Under the front bumper of a robot vacuum, a half ring must hook beneath the chassis so that the bumper can't lift off, even when someone raises the robot by it (21 N); we need 100,000 a year. From the floor point under the robot's centre (y forward, z up), the bumper's foot is at z 16 and 160 mm radius, with six bosses holed 1.8 mm at 156.6 mm radius, 20, 55 and 80.5° to each side of straight ahead, while the chassis's tongues have their undersides at z 16.3 and stand out from a wall of 148.6 mm radius, below which the chassis steps back to 143 mm radius. The ring moves with the bumper, 4 mm rearward and 2 mm sideways, limited by chassis windows at x ±147 to ±153.4, y 4.2 to 13.5; it must clear sensors reaching 148.8 mm out at 0 and ±71.5°, 27 mm wide, and guard rings of 14.8 mm radius at (±97, 92), and leave 12 mm below it for door sills.

This is a flat hook. Even if all 21 N hang on the ring's inner edge beside one 2.2 mm screw, and the ring pries over the bumper's outer edge, the screw's pull is 21 × (160 - 149) / (160 - 156.6) = 68 N, and 3 mm of its thread sees only 68 / (π × 2.2 × 3) = 3.3 MPa. Moulded ABS does it at 3 mm thick, from z 13 to 16, which leaves 13 mm for sills.

The ring runs from 149 to 160 mm radius, so its inner part lies under the tongues with 0.3 mm of play. Its lower inner edge is bevelled.

A stud near each end, 2.4 × 5 mm, stands up into the chassis's window. It rests on the window's front edge when the bumper is out, has 2 mm of room to each side, and stops the ends from spreading.

Three notches reach out to 153.6 mm radius; after 4 mm of travel 0.8 mm remains to the front sensor. Their width of 38 mm leaves 5.5 mm beside each sensor. Stroke and side float together shift the ring 4 × sin 71.5° + 2 × cos 71.5° = 4.4 mm along the side sensors, so 1.1 mm remains; notches of 35 mm would leave only 4 mm, and the ring could strike the housings. Reliefs of 21 mm radius round the brushes leave at least 1.7 mm to the guard rings with stroke and side float together.

Screw heads sink 1.9 mm into 4.6 mm counterbores, so no sill catches them.

The part in build123d (millimetres):

```python
"""Retainer."""

from functools import cache
from math import cos, radians, sin, tan
from build123d import *

BUMPER_R = 160
WALL = 2
DRAFT = 1
LEDGE = 16.3
SEAM = 44
BUMPER_END = 1
CLEAR = 2.5
RETAINER_R = 149
RETAINER_T = 3
BUMPER_FOOT = LEDGE - 0.3
RETAINER_ANGLES, RETAINER_SCREW_R = (20, 55, 80.5), 156.6  # degrees from straight ahead
STUD = (2.4, 5)
STUD_Y = 11
RETAINER_SEAT = BUMPER_FOOT - 1.1
SENSOR_ANGLES = (0, 71.5, -71.5)
BRUSH_AT = (97, 92)
BRUSH_RELIEF_R = 21
FAR = BUMPER_R + 10  # beyond the robot
ADD, CUT, KEEP = Mode.ADD, Mode.SUBTRACT, Mode.INTERSECT


def polar(r, angle, about=(0, 0)):
    return about[0] + r * cos(radians(angle)), about[1] + r * sin(radians(angle))


def ahead(r, angle):
    """The point at r from the centre, so many degrees to the right of straight ahead."""
    return polar(r, 90 - angle)


def pair(*points):
    return [(side * x, y) for x, y in points for side in (1, -1)]


def slope(angle):
    return tan(radians(angle))


def facing(angle, r=0, z=0):
    """A frame at r from the centre, whose y points outward."""
    return Rot(0, 0, -angle) * Pos(0, r, z)


def outline(points, radius=0):
    """A polygon; a third number at a point rounds that corner."""
    clockwise = sum(a[0] * b[1] - b[0] * a[1] for a, b in zip(points, [*points[1:], points[0]])) < 0
    with BuildSketch() as sketch:
        Polygon(*[p[:2] for p in (points[::-1] if clockwise else points)], align=None)
        for x, y, *own in points:
            if r := own[0] if own else radius:
                fillet(sketch.vertices().sort_by_distance((x, y, 0))[0], r)
    return sketch.sketch


def rect(x0, x1, y0, y1, radius=0):
    return outline([(x0, y0), (x1, y0), (x1, y1), (x0, y1)], radius)


def centred(size, at=(0, 0), radius=0, grow=0):
    x, y = size[0] / 2 + grow, size[1] / 2 + grow
    return rect(at[0] - x, at[0] + x, at[1] - y, at[1] + y, radius)


def disc(r, at=(0, 0)):
    with BuildSketch() as sketch, Locations(at):
        Circle(r)
    return sketch.sketch


def drafted(sketch, z0, z1, draft=DRAFT):
    """The sketch, extruded from z0 to z1; it narrows on the way."""
    solids = []
    for face in sketch.faces():
        face = face if face.normal_at().Z > 0 else -face
        way = (0, 0, abs(z1 - z0))
        solid = Solid.extrude_taper(face, way, draft) if draft else Solid.extrude(face, way)
        solids.append(Pos(0, 0, z0) * (solid if z1 > z0 else solid.mirror(Plane.XY)))
    return solids


def pad(sketches, z0, z1, draft=DRAFT, mode=ADD, at=Location()):
    sketches = sketches if isinstance(sketches, list) else [sketches]
    add([at * solid for sketch in sketches for solid in drafted(sketch, z0, z1, draft)], mode=mode)


def revolved(section):
    return Solid.revolve(Plane.XZ * outline(section).face(), 360, Axis.Z)


def turn(section, points=((0, 0),), mode=ADD, at=Location()):
    """Revolves a section of (r, z) about an upright axis at each point."""
    solid = revolved(section)
    add([at * Pos(x, y) * solid for x, y in points], mode=mode)


def bore(d, z0, z1, points=((0, 0),), lead=0.3, at=Location(), draft=0):
    """A hole from its mouth at z0 to z1, with a lead-in chamfer."""
    mouth = [(d / 2 + lead, z0), (d / 2, z0 + (lead if z1 > z0 else -lead))] if lead else [(d / 2, z0)]
    turn([(0, z0), *mouth, (d / 2 - abs(z1 - z0) * slope(draft), z1), (0, z1)], points, CUT, at)


def bumper_bosses():
    return pair(*[ahead(RETAINER_SCREW_R, angle) for angle in RETAINER_ANGLES])


@cache
def make_retainer():
    with BuildPart() as part:
        foot = BUMPER_FOOT - RETAINER_T
        turn([(RETAINER_R, BUMPER_FOOT - WALL), (RETAINER_R + 4.4, foot), (BUMPER_R, foot, 0.6), (BUMPER_R, BUMPER_FOOT), (RETAINER_R, BUMPER_FOOT)])
        pad(rect(-FAR, FAR, BUMPER_END, FAR), 0, SEAM, 0, KEEP)
        pad([facing(angle) * rect(-19, 19, 140, 153.6, 2) for angle in SENSOR_ANGLES], 0, SEAM, 0, CUT)
        pad([disc(BRUSH_RELIEF_R, p) for p in pair(BRUSH_AT)], 0, SEAM, 0, CUT)
        # A stud at each end runs in a window of the chassis, so that the ends can't spread off it
        pad([centred(STUD, at) for at in pair((RETAINER_R + STUD[0] / 2, STUD_Y))], BUMPER_FOOT, LEDGE + 3.2, 0)
        bore(4.6, foot, RETAINER_SEAT, bumper_bosses(), 0)
        bore(CLEAR, RETAINER_SEAT, BUMPER_FOOT, bumper_bosses(), 0)
    return part.part


result = make_retainer()
```
